Design the rotating top of a drone's outrunner motor. It joins the shaft, the magnet ring and the propeller.

Heights are below the propeller's seating face:
- Shaft: 11.995 mm, pressed in. Its 18 mm head lies on the seating face and takes the thrust.
- Magnet ring: 98 mm outside, 94 mm bore, top edge 13 mm down, to be bonded on. Magnets line its bore from 17 mm down.
- A spring, 16.5 mm outside, needs a flat stop 9 mm down.
- Below it stand the fixed windings, top at 14.5 mm and 83 mm across, and the stator's core, top at 18 mm and 88 mm across.
- Propeller: 40 mm seat, four M4 screws on a 31 mm circle, at 60 degrees to each side of its long axis. Their threads reach 8 mm down.

Loads: 8 N m peak torque, 180 N lift, 4,500 rpm.

Cooling air must get out, while spray falling from above is kept off the windings. 900 a year.

Everything here must run true to the shaft, so I turn the bell from 6061-T6, with the bore and the ring's seat cut in one chucking.

The top is a closed cone, falling from the 40 mm propeller seat to a 100 mm rim, so spray runs off. Twelve notches, 9.5 mm wide, open the skirt beneath that rim for the air; the rim overhangs the ring by 1 mm.

The hub is 9 mm thick. That gives the press fit its length, the M4 threads their 8 mm, and the spring its flat stop. Further out, two stepped recesses lighten the underside and leave at least about 2 mm.

A spigot of 93.96 mm enters the ring by 3.5 mm, with 0.04 mm for adhesive. Its 90 mm bore stays clear of windings and core, and its end stands 0.5 mm above the magnets. Less the notches, the bond covers about 540 mm²; 8 N m at 47 mm radius is 170 N, or 0.3 MPa.

The bore is 11.97 mm, a 0.025 mm press on the shaft.

The model, in FreeCAD:

```python
"""Motor bell. A closed cone; its skirt is bonded into the magnet ring and notched for the cooling air. The propeller's seating face is at z = 78, and z points up."""

import math
import FreeCAD as App
import Part
from FreeCAD import Vector

LEAD_IN = 0.5
RUNNING_PLAY = 0.03
BOND_PLAY = 0.04
BEARING_SIZE = (12, 28, 8)
RING_D = 98
RING_BORE = 94
RING_Z = 37
RING_HEIGHT = 28
BELL_D, BELL_UNDER, BELL_RIM, BELL_TOP, BELL_FLAT_D, BELL_VENTS, BELL_VENT_W = 100, 69, 72, 78, 40, 12, 9.525
BELL_STEPS = ((32, 4.5), (43, 2.3))  # outer radius and depth of the recess under the cone
PROP_SCREW_PCD = 31
PROP_SCREW_ANGLE = 60


def polar(r, degrees):
    return r * math.cos(math.radians(degrees)), r * math.sin(math.radians(degrees))


def tube(d, wall, length):
    return Part.makeCylinder(d / 2, length).cut(Part.makeCylinder(d / 2 - wall, length))


def half_section(corners):
    """The face (radius, z) of a round piece, to revolve about Z."""
    points = [Vector(r, 0, z) for r, z in corners]
    return Part.Face(Part.makePolygon(points + points[:1]))


def prop_screw_spots():
    """To each side of the propeller's long axis, which lies along x, so that it goes on and comes off whole."""
    return [polar(PROP_SCREW_PCD / 2, a + side * PROP_SCREW_ANGLE) for a in (0, 180) for side in (1, -1)]


bore, spigot, ring_top, skirt = (BEARING_SIZE[0] - RUNNING_PLAY) / 2, (RING_BORE - BOND_PLAY) / 2, RING_Z + RING_HEIGHT, RING_BORE / 2 - 2
bell = half_section([(bore, BELL_UNDER), (skirt, BELL_UNDER), (skirt, ring_top - 3.5), (spigot - LEAD_IN, ring_top - 3.5), (spigot, ring_top - 3), (spigot, ring_top),
                     (RING_D / 2, ring_top), (RING_D / 2, BELL_UNDER), (BELL_D / 2, BELL_UNDER), (BELL_D / 2, BELL_RIM), (BELL_FLAT_D / 2, BELL_TOP), (bore, BELL_TOP)]).revolve(Vector(0, 0, 0), Vector(0, 0, 1), 360)
for r, depth in BELL_STEPS:
    bell = bell.cut(tube(2 * r, r - BELL_FLAT_D / 2, depth).translated(Vector(0, 0, BELL_UNDER)))
vent = Part.makeBox(14, BELL_VENT_W, 10, Vector(skirt - 7, -BELL_VENT_W / 2, BELL_UNDER - 10))
for i in range(BELL_VENTS):
    bell = bell.cut(vent.rotated(Vector(0, 0, 0), Vector(0, 0, 1), i * 360 / BELL_VENTS))
for x, y in prop_screw_spots():
    bell = bell.cut(Part.makeCylinder(2, BELL_TOP - BELL_UNDER + 2, Vector(x, y, BELL_UNDER - 1)))

result = bell.removeSplitter()
Part.show(result)
```
